Copper wire, 1.2 mm now and up to 1.8 later, must be led from two feed rollers across to a nozzle, and be held and cut on the way. After each cut the fresh end has to find the nozzle by itself.

Datum: x = 0 on the nozzle's axis, y = 0 in the wire's plane, z = 0 at the rollers' axes. The wire rises from the nip at x = 184.8. The left roller is 18 mm across, with its axis at x = 176. The nozzle's plate bolts up against z = -19, with M5 screws at x = 22, y = 12 and 28.

Wire level, on top of a hard anvil 15.6 mm wide and 8 high: z = 31.4. Two M4 screws hold the anvil from above, at x = 58, y = 24 and 33. The cutter lands at x = 58 with 965 N, the holding pad at x = 112 with 196 N; both come down at 45 degrees from the nozzle's side. A support plate at y = 40 has clearance holes for M5 screws at x = 41 and 138, z = 4. A bearing block fills y above 21.7 from x = 159 on. A flat cover closes the front, with M4 screws at x = -2, 24, 70 and 148, z = 29, 3, 11 and 21 in turn. 120 a year.

One aluminium block, milled, holds the whole path in line. It is 202 mm long, 56 high and 41 deep.

The wire runs in a 2.5 mm square groove in the front face, which passes 1.8 mm wire and is shut by the cover. It turns from the nip on a 20 mm radius and down to the nozzle on 35 mm. A funnel 6 mm wide catches the wire over the rollers.

Aluminium wouldn't stand the blade, so a pocket takes the hard anvil. Beyond it the groove is 1 mm deeper and opens to 5 mm high, narrowing over 10 mm; the fresh end starts there. A second window, open to the top, lets the pad reach the wire.

Over the rollers the block thins to a 19 mm nose, which clears the left roller by 2 mm and the bearing block by at least 1. It takes four clampings, for the front, back, top and underside all have blind tapped holes.

CAD program (CadQuery, mm):

```python
"""Wire guide. Drawn with the nozzle's axis at x = 34 and the rollers' axes at z = 389; y is as in the brief."""

import math
import cadquery as cq

PY = (0, 1, 0)
NY = (0, -1, 0)
PZ = (0, 0, 1)
NZ = (0, 0, -1)
PITCH = {4: 0.7, 5: 0.8}  # ISO 261, coarse

WIRE_D = 1.2
HEAD_Y = (40, 52)
HEAD_T = HEAD_Y[1] - HEAD_Y[0]
HEAD_BEAM_Z, HEAD_KNEE = 370, (124, 378)
FEED_AT = (210, 389)
FEED_ROLLER_D = 18
PINCH_GROOVE = 0.4
PINCH_AT, PINCH_R = (FEED_AT[0] + FEED_ROLLER_D, FEED_AT[1]), (FEED_ROLLER_D + WIRE_D) / 2 - PINCH_GROOVE  # R: of the wire round it
NIP_X = PINCH_AT[0] - PINCH_R
WIRE_Z = 421
ENTRY_R = 20
NOZZLE_X = 34
NOZZLE_PLATE_Z = HEAD_BEAM_Z - 8
BEND_R = 35
GROOVE = 2.5
FLOOR_Z, GUIDE_X, GUIDE_TOP, COVER_T = WIRE_Z - WIRE_D / 2, (24, 190, 226), WIRE_Z + 5, 2
GUIDE_FACE, GUIDE_NOSE_Y, GUIDE_NOSE_Z = -GROOVE / 2, 18, FEED_AT[1] + FEED_ROLLER_D / 2 + 2  # its nose reaches over the feed roller
CUT_X = 92
BRAKE_X = 146
BRAKE_WINDOW = (BRAKE_X - 12, BRAKE_X + 10)
ANVIL_X = (CUT_X - 8, CUT_X + 8)
ANVIL_T = 8
# Bolts: size, length, grip, way, points
ANVIL_BOLTS = (4, 16, ANVIL_T, PZ, [(CUT_X, y, FLOOR_Z - ANVIL_T) for y in (24, 33)])
WIRE_GUIDE_BOLTS = (5, 20, HEAD_T, PY, [(x, HEAD_Y[0], 393) for x in (75, 172)])
COVER_BOLTS = (4, 8, COVER_T, NY, [(x, GUIDE_FACE, z) for x, z in ((32, 418), (58, 392), (104, 400), (182, 410))])
NOZZLE_PLATE_BOLTS = (5, 16, HEAD_BEAM_Z - NOZZLE_PLATE_Z, NZ, [(NOZZLE_X + 22, y, HEAD_BEAM_Z) for y in (12, 28)])

left, middle, right = GUIDE_X
line, mouth, low = FLOOR_Z + GROOVE / 2, ANVIL_X[0], GUIDE_NOSE_Z
depth = HEAD_Y[0] - GUIDE_FACE


def front(y):
    """A sketch plane at that y, facing the guide's front."""
    return cq.Workplane("XZ", origin=(0, y, 0))


def wire_groove(y, x, bottom, end, radius):
    """A groove from the front to y: up along x from the bottom, round the bend and along the wire's line to the end."""
    half = math.copysign(GROOVE / 2, end - x)
    bend_x, bend_z = x + math.copysign(radius, end - x), line - radius
    return (
        front(y)
        .moveTo(x + half, bottom)
        .lineTo(x + half, bend_z)
        .tangentArcPoint((bend_x, line - GROOVE / 2), relative=False)
        .lineTo(end, line - GROOVE / 2)
        .lineTo(end, line + GROOVE / 2)
        .lineTo(bend_x, line + GROOVE / 2)
        .tangentArcPoint((x - half, bend_z), relative=False)
        .lineTo(x - half, bottom)
        .close()
        .extrude(y - GUIDE_FACE)
    )


def tap(body, size, length, grip, way, points):
    """Blind tapped holes: threaded 2 pitches past the screw and drilled 2 more."""
    pitch, inward = PITCH[size], cq.Vector(*way) * -1
    thread = math.ceil(2 * (length - grip + 2 * pitch)) / 2
    for point in points:
        at = cq.Vector(*point)
        body = body.cut(cq.Workplane(obj=cq.Solid.makeCylinder(size / 2, thread, at, inward)))
        body = body.cut(cq.Workplane(obj=cq.Solid.makeCylinder((size - pitch) / 2, thread + 2 * pitch, at, inward)))
    return body


guide = (
    front(HEAD_Y[0])
    .polyline([
        (left, HEAD_BEAM_Z),
        (HEAD_KNEE[0], HEAD_BEAM_Z),
        HEAD_KNEE,
        (middle, HEAD_KNEE[1]),
        (middle, GUIDE_NOSE_Z),
        (right, GUIDE_NOSE_Z),
        (right, GUIDE_TOP),
        (left, GUIDE_TOP),
    ])
    .close()
    .extrude(depth)
)

# Space behind the nose
guide = guide.cut(
    cq.Workplane("XY", origin=(middle, GUIDE_NOSE_Y, low))
    .box(right - middle, HEAD_Y[0] - GUIDE_NOSE_Y, GUIDE_TOP - low, centered=False)
    .edges("|Z and <X and <Y")
    .fillet(8.5)
)

# Brake window and anvil seat
for (start, end), floor in ((BRAKE_WINDOW, FLOOR_Z), (ANVIL_X, FLOOR_Z - ANVIL_T)):
    guide = guide.cut(
        front(HEAD_Y[0]).moveTo(start, floor).rect(end - start, GUIDE_TOP - floor, centered=False).extrude(depth)
    )

# Wire's way in, with its flared entry
guide = guide.cut(wire_groove(-GUIDE_FACE, NIP_X, low - 1, ANVIL_X[1] - 1, ENTRY_R))
guide = guide.cut(
    front(-GUIDE_FACE).polyline([(NIP_X - 3, low), (NIP_X + 3, low), (NIP_X, low + 7)]).close().extrude(GROOVE)
)

# Wire's way out to the nozzle, with its flared mouth
guide = guide.cut(wire_groove(1 - GUIDE_FACE, NOZZLE_X, HEAD_BEAM_Z - 1, mouth + 3, BEND_R))
guide = guide.cut(
    front(1 - GUIDE_FACE)
    .polyline([
        (mouth, FLOOR_Z - 1),
        (mouth, FLOOR_Z + GROOVE + 1.5),
        (mouth - 10, FLOOR_Z + GROOVE),
        (mouth - 10, FLOOR_Z),
    ])
    .close()
    .extrude(GROOVE + 1)
)

for bolts in (WIRE_GUIDE_BOLTS, COVER_BOLTS, NOZZLE_PLATE_BOLTS, ANVIL_BOLTS):
    guide = tap(guide, *bolts)

result = guide
```
